- Forms the rear end of a stepper motor and carries the rotor's rear bearing. Datum: the stator's end face, z rearward, x and y from the axis.
- Stator: 56.4 mm square, bore Ø35; the rotor starts 2 mm inside it. The bearing must be centred on this bore.
- Bearing 22 mm outside, z = 1.5 to 8.5, slides in; a wave washer behind it needs 0.7 mm.
- Coil ends: between octagons 19.1 and 25.6 mm from axis to flat, 5.5 mm high. Behind the coil at -x a lead bundle reaches z = 9.8.
- A rubber grommet fills the -x wall: 10 mm deep, 9 mm wide outside, 11 mm inside.
- Four M3 screws arrive at (16.2, 24.7) and every 90°, 8.9 mm deep.
- Screws with 7 mm heads on a 47.14 mm square are driven past the corners.
- At most 13 mm high. Indoors, to 80 °C. 10,000 a year.

The hollow shape, wanted 10,000 times, suits die casting in A380, with 1.5° of draft outside and 3° in the core. A Ø34.99 register, 1.3 mm long, enters the stator bore and stops 0.7 mm short of the rotor. It is turned in one chucking with the bearing pocket, so the two share an axis.

The pocket ends at z = 9.2, 0.7 mm behind the bearing, in a floor with a Ø15 hole. A groove round its boss leaves walls of 1.7 to 3 mm once the pocket is turned. With the groove alone, the casting's boss would be solid, about Ø26 and 12.8 mm thick, and would shrink unevenly, with pores that the lathe may open. So the die's core also forms the pocket: Ø21 at the mouth, with 3° of draft, down to z = 8.7, which leaves at least 0.5 mm to turn. The boss is then cast with a wall of 2.4 to 3.3 mm round the pocket and 2.8 mm behind it.

The room is 9 mm deep under a 2.5 mm floor. Only behind the -x coil does a ramped trough go down to 10 mm for the lead bundle, leaving 1.5 mm. The notch there is a dovetail, so the grommet can't be pulled out. The corners are cut back to 4.3 mm from the mounting screws' axes, which clears their heads. The M3 holes run right through, so they are simple to tap.

CAD program (build123d, mm):

```python
"""Rear bell."""

from build123d import *

FRAME = 56.4
BOLT_SQUARE = 47.14
REAR_H = 11.5
RELIEF_R = 4.3
LOBE_R = 2
TIE_AT = (16.2, -24.7)
DRAFT, CORE_DRAFT = 1.5, 3
ROOM = 26
REAR_ROOM_H = 9
HUB_D, REGISTER_D, REGISTER_H, REGISTER_LEAD, REGISTER_RELIEF = 36, 34.99, 1.3, 0.1, 0.3  # the register reaches the third of the stator's 0.5 mm sheets
CORE_IN, CORE_OUT, CORE_H = 12.9, 15.8, 7
REAR_POCKET = 9.2
POCKET_STOCK = 0.5  # the least that the cored pocket leaves for the lathe
LIP_D = 15
LEAD_NOTCH_IN, LEAD_NOTCH_OUT, LEAD_NOTCH_H = 11, 9, 10
TROUGH_AT, TROUGH_RIM, TROUGH_FLOOR = 24.5, (5, 16), (3.5, 11)  # a ramped trough in the rear floor, where the laced leads pass under a coil
POLES = 8
BORE = 35
YOKE = 25.6
MOTOR_BEARING = (8, 22, 7)
EDGE = 0.3
DOWN = (Align.CENTER, Align.CENTER, Align.MAX)
TIES = [tuple(Vector(TIE_AT).rotate(Axis.Z, 90 * i))[:2] for i in range(4)]


def turned(*points):
    """A solid of revolution from (diameter, z) points."""
    with BuildPart() as part:
        with BuildSketch(Plane.XZ):
            with BuildLine():
                Polyline([(d / 2, z) for d, z in points], close=True)
            make_face()
        revolve(axis=Axis.Z)
    return part.part


def body_outline():
    """The square of stator and bells, its corners relieved for the mounting screws."""
    with BuildSketch() as outline:
        Rectangle(FRAME, FRAME)
        with GridLocations(FRAME, FRAME, 2, 2):
            relief = FRAME - BOLT_SQUARE + 2 * RELIEF_R
            RectangleRounded(relief, relief, RELIEF_R, mode=Mode.SUBTRACT)
        fillet([v for v in outline.vertices() if max(abs(v.X), abs(v.Y)) > FRAME / 2 - EDGE], LOBE_R)
    return outline.sketch


def octagon(apothem, mode=Mode.ADD):
    return RegularPolygon(apothem, POLES, major_radius=False, rotation=180 / POLES, mode=mode)


def bell_core(room_h):
    """What the die's core leaves hollow in a bell: the room for the coil ends, and a groove round the bearing boss."""
    with BuildPart() as core:
        with BuildSketch():
            octagon(ROOM)
            fillet(vertices(), 2)
            Circle(HUB_D / 2, mode=Mode.SUBTRACT)
        extrude(amount=room_h, taper=CORE_DRAFT)
        fillet(core.edges().group_by(Axis.Z)[-1], 1)
        with BuildSketch(Plane.XZ) as groove:
            with Locations(((CORE_IN + CORE_OUT) / 2, -REGISTER_H)):
                Trapezoid(CORE_OUT - CORE_IN, CORE_H + REGISTER_H, 90 - CORE_DRAFT, align=(Align.CENTER, Align.MIN))
            fillet(groove.vertices().group_by(Axis.Y)[-1], 0.8)
        revolve(axis=Axis.Z)
    return core.part


def bell_seats(pocket, height):
    """What the lathe takes out of a bell: the bearing pocket, its lip, and the rim of the register."""
    d, mouth = MOTOR_BEARING[1], -REGISTER_H
    return [turned((0, mouth), (d + 2 * EDGE, mouth), (d, mouth + EDGE), (d, pocket), (LIP_D, pocket), (LIP_D, height), (0, height)),
            turned((REGISTER_D - 2 * REGISTER_LEAD, mouth), (REGISTER_D, mouth + REGISTER_LEAD), (REGISTER_D, REGISTER_RELIEF), (HUB_D + 1, REGISTER_RELIEF), (HUB_D + 1, mouth))]


def lead_notch():
    """A dovetail through the bell's wall, which keeps the grommet from being pulled out."""
    with BuildSketch() as notch:
        with BuildLine():
            Polyline((-FRAME / 2, LEAD_NOTCH_OUT / 2), (-FRAME / 2, -LEAD_NOTCH_OUT / 2), (-YOKE, -LEAD_NOTCH_IN / 2), (-YOKE, LEAD_NOTCH_IN / 2), close=True)
        make_face()
    return notch.sketch


def rear_casting():
    """The rear bell before it is bored and tapped; z = 0 lies on the stator."""
    with BuildPart() as bell:
        extrude(body_outline(), REAR_H, taper=DRAFT)
        fillet(bell.edges().group_by(Axis.Z)[-1], 0.8)
        Cylinder(BORE / 2, REGISTER_H, align=DOWN)
        add(bell_core(REAR_ROOM_H), mode=Mode.SUBTRACT)
        with BuildSketch(Plane.XY.offset(-REGISTER_H)):  # the core forms the bearing pocket too, so that the boss isn't cast solid
            Circle(MOTOR_BEARING[1] / 2 - POCKET_STOCK)
        extrude(amount=REGISTER_H + REAR_POCKET - POCKET_STOCK, taper=CORE_DRAFT, mode=Mode.SUBTRACT)
        with BuildSketch():
            add(lead_notch())
            with Locations((-YOKE, 0)):
                Rectangle(4, LEAD_NOTCH_IN, align=(Align.MIN, Align.CENTER))
        extrude(amount=LEAD_NOTCH_H, taper=DRAFT, mode=Mode.SUBTRACT)
        for z, size in ((REAR_ROOM_H, TROUGH_RIM), (LEAD_NOTCH_H, TROUGH_FLOOR)):
            with BuildSketch(Plane.XY.offset(z)), Locations((-TROUGH_AT, 0)):
                RectangleRounded(*size, 1, align=(Align.MIN, Align.CENTER))
        loft(mode=Mode.SUBTRACT)
    return bell.part


with BuildPart() as bell:
    add(rear_casting())
    add(bell_seats(REAR_POCKET, REAR_H), mode=Mode.SUBTRACT)
    with Locations(*[(x, -y) for x, y in TIES]):
        Hole(3 / 2)  # M3

result = bell.part
```
